A driven, steered wheel runs between two 25 mm cheeks. On the motor side it turns on a fixed hollow spindle, through which the gear reducer reaches into the wheel. That spindle is your part.

Distances from the wheel's middle plane:
- Taper roller bearing 32928, cone 140 mm bore, from 10 to 42 mm. The cone stands still and must slide off for a tyre change.
- Shaft seal for a 150 mm diameter, from 43 to 55 mm.
- Cheek with a 150 mm bore, from 62 to 85 mm. Its outer face has a seat of 198 mm diameter.
- Reducer body 122 mm in diameter, reaching in to 14 mm. Its 196 mm flange bolts on outside with eight M10 on a 174 mm circle, which also hold the spindle to the cheek.

The tyre passes on up to 15 kN, and the reducer's reaction is 960 N m at peak. Grease inside, grinding dust outside. We need 80 a year.

The reducer leaves only a thin ring: 122 mm inside, 140 mm under the bearing, so a 9 mm wall. That is enough. With all 15 kN on this bearing, 36 mm from the cheek, the ring sees about 5 MPa.

C45 hollow bar saves boring out a solid core. Bearing seat, register and bore are turned in one chucking, so wheel, cheek and reducer share one axis.

The cone seat is 0.03 mm under 140 mm, which lets the spindle slide out while the bearing stays in the wheel. A shoulder at 42 mm locates the cone. From there the diameter is 149.9 mm up to the flange, so one surface serves the seal's lip and the cheek's bore. Plain C45 has about 200 HB, which is too soft for the lip: in grinding dust its track needs 55 HRC, or it wears a groove and leaks. So the spindle is induction hardened to 55 HRC from 43 to 55 mm, ahead of the finishing cuts, which take out the distortion. The track is then plunge ground to Ra 0.2 to 0.8 µm, still at 149.9 mm, which leaves no spiral marks to carry grease out under the lip.

The 196 mm flange is 12 mm thick and is clamped between cheek and reducer by the same eight screws, through 11 mm holes. The reducer's torque thus goes to the cheek by friction at the flange and does not twist the thin ring.

The part in FreeCAD (millimetres):

```python
"""Wheel spindle."""

import math
import FreeCAD as App
import Part
from FreeCAD import Vector


def polar(radius, angle):
    return radius * math.cos(math.radians(angle)), radius * math.sin(math.radians(angle))


def bolt_circle(count, d, start=0, at=(0, 0)):
    return [(at[0] + x, at[1] + y) for x, y in (polar(d / 2, start + 360 * k / count) for k in range(count))]


CLEAR = {3: 3.4, 4: 4.5, 5: 5.5, 6: 6.6, 8: 9, 10: 11, 12: 13.5, 16: 17.5, 20: 22}  # ISO 273 clearance holes
LEAD_IN = 0.8  # chamfer on spigots and bores
SLIP = 0.1  # play of a spigot in its register
CONE_PLAY = 0.03
BIG_BEARING = (140, 190, 32, 25)
BIG_SEAT = 10
CHEEK_IN = 62
CHEEK_T = 25
CHEEK_BORE = 150
CHEEK_SEAT = (198, 2)
CHEEK_OUT = CHEEK_IN + CHEEK_T - CHEEK_SEAT[1]
HUB_FLANGE = 196
HUB_FLANGE_T = 12
HUB_SCREWS = bolt_circle(8, 174, 22.5)
SPINDLE_FACE = CHEEK_OUT + HUB_FLANGE_T
REDUCER_D = 122


def holes(d, at):
    """Holes along z, right through."""
    return [Part.makeCylinder(d / 2, SPINDLE_FACE + 1, Vector(x, y, 0)) for x, y in at]


def chamfered(profile):
    """The corners (diameter, z) of a turned outline; a third number breaks that corner."""
    points = []
    for k, (d, z, *edge) in enumerate(profile):
        for near in (profile[k - 1], profile[(k + 1) % len(profile)]) if edge else ():
            step = Vector(near[0] / 2 - d / 2, 0, near[1] - z).normalize() * edge[0]
            points.append((d + 2 * step.x, z + step.z))
        points += [] if edge else [(d, z)]
    return points


def half_section(profile):
    """The face that is revolved about Z."""
    points = [Vector(d / 2, 0, z) for d, z in chamfered(profile)]
    return Part.Face(Part.makePolygon(points + points[:1]))


BIG_SHOULDER = BIG_SEAT + BIG_BEARING[2]
# The seal's lip runs from 43 to 55: induction hardened there to 55 HRC, then plunge ground to Ra 0.2 to 0.8
SPINDLE = [(BIG_BEARING[0] - CONE_PLAY, BIG_SEAT + 1, 1), (BIG_BEARING[0] - CONE_PLAY, BIG_SHOULDER), (CHEEK_BORE - SLIP, BIG_SHOULDER, 1),
           (CHEEK_BORE - SLIP, CHEEK_OUT), (HUB_FLANGE, CHEEK_OUT, LEAD_IN), (HUB_FLANGE, SPINDLE_FACE, LEAD_IN),
           (REDUCER_D, SPINDLE_FACE, 1), (REDUCER_D, BIG_SEAT + 1, LEAD_IN)]


def make_wheel_spindle():
    spindle = half_section(SPINDLE).revolve(Vector(0, 0, 0), Vector(0, 0, 1), 360)
    return spindle.cut(holes(CLEAR[10], HUB_SCREWS))


result = make_wheel_spindle()
Part.show(result)
```
